This gear turns the steered drive unit of a driverless truck. It hangs on a servo gearbox's shaft and drives a large ring gear. Heights are measured down from the shaft's shoulder.
- Ring gear: 100 teeth, module 2.5, 20°, centre distance 150 mm, teeth from 21 to 43 mm down.
- Shaft: Ø20, ending 43 mm down, tapped M8 for a Ø23 clamping washer.
- Key: 6 × 6 × 32, standing 2.5 mm out of the shaft, from 5 to 37 mm down.
- Torque on the ring gear: 180 N m rated, 450 peak, in both directions.
- Steering must follow the servo without noticeable play.
- Greased, indoors; 300 a year.

A centre distance of 150 with 100 teeth of module 2.5 leaves 20 teeth, a ratio of 5:1. The peak on this shaft is therefore 450 / 5 = 90 N m, or 3.6 kN at the 25 mm pitch radius. Over the 22 mm of mesh that is about 200 MPa at the tooth root, so I take 42CrMo4, hobbed and then hardened.

The teeth are 24 long and overlap the ring by 1 mm at each end, so a small height error costs no contact. They are thinned by 0.15 for backlash. The hub above is 38 across, below the 43.75 root circle, so the hob runs out freely.

The whole gear is 44 high, 1 mm longer than the shaft, so the washer clamps the gear against the shoulder. The bore is ground after hardening. The keyway is broached right through, and the key sees about 140 MPa at peak torque.

The part in CadQuery (millimetres):

```python
"""Steering pinion. z runs up from its toothed lower end; the shaft's shoulder is at z = 44."""

import math
import cadquery as cq


def sin(degrees):
    return math.sin(math.radians(degrees))


def cos(degrees):
    return math.cos(math.radians(degrees))


def tan(degrees):
    return math.tan(math.radians(degrees))


def polar(radius, degrees):
    return radius * cos(degrees), radius * sin(degrees)


MODULE = 2.5
PINION_TEETH = 20
BACKLASH = 0.15
GEAR_FACE = 22
PINION_FACE = GEAR_FACE + 2
PINION_HIGH = 44
PINION_HUB = 38
SHAFT_D = 20
KEY_WIDE = 6
KEYWAY = 12.8
LEAD_IN = 0.5


def bore(d, long):
    """A through hole that fits, with a lead-in at each end."""
    r = d / 2
    return (
        cq.Workplane("XZ")
        .polyline([
            (0, 0),
            (r + LEAD_IN, 0),
            (r, LEAD_IN),
            (r, long - LEAD_IN),
            (r + LEAD_IN, long),
            (0, long),
        ])
        .close()
        .revolve(360, (0, 0, 0), (0, 1, 0))
    )


def gear_outline(teeth):
    """Involute teeth of 20 degrees, the first on +x."""
    pitch = MODULE * teeth / 2
    base, tip, root = pitch * cos(20), pitch + MODULE, pitch - 1.25 * MODULE

    def half_tooth(r):
        pressure = math.acos(min(base / r, 1))
        return math.degrees((math.pi * MODULE / 2 - BACKLASH) / (2 * pitch) + tan(20) - math.radians(20) - math.tan(pressure) + pressure)

    start = max(base, root + 0.4 * MODULE)
    flank = [(r, half_tooth(r)) for r in (start, (2 * start + tip) / 3, tip)]
    toe = flank[0][1] + math.degrees((0.28 + 1.6 / teeth) * MODULE / root)
    fillet = (root + (0.1 + 2.4 / teeth) * MODULE, 0.72 * flank[0][1] + 0.28 * toe)

    outline = cq.Workplane("XY").moveTo(*polar(root, -toe))
    for k in range(teeth):
        turn = 360 * k / teeth
        (f0, f1, f2), (b0, b1, b2) = [[polar(r, turn + s * a) for r, a in flank] for s in (-1, 1)]
        if k:
            outline = outline.lineTo(*polar(root, turn - toe))
        outline = (
            outline
            .threePointArc(polar(fillet[0], turn - fillet[1]), f0)
            .threePointArc(f1, f2)
            .lineTo(*b2)
            .threePointArc(b1, b0)
            .threePointArc(polar(fillet[0], turn + fillet[1]), polar(root, turn + toe))
        )
    return outline.close()


hub = cq.Workplane("XY").circle(PINION_HUB / 2).extrude(PINION_HIGH)
keyway = cq.Workplane("XY").box(KEYWAY, KEY_WIDE, PINION_HIGH, centered=(False, True, False))

result = (
    gear_outline(PINION_TEETH)
    .extrude(PINION_FACE)
    .union(hub)
    .cut(bore(SHAFT_D, PINION_HIGH))
    .cut(keyway)
)
```
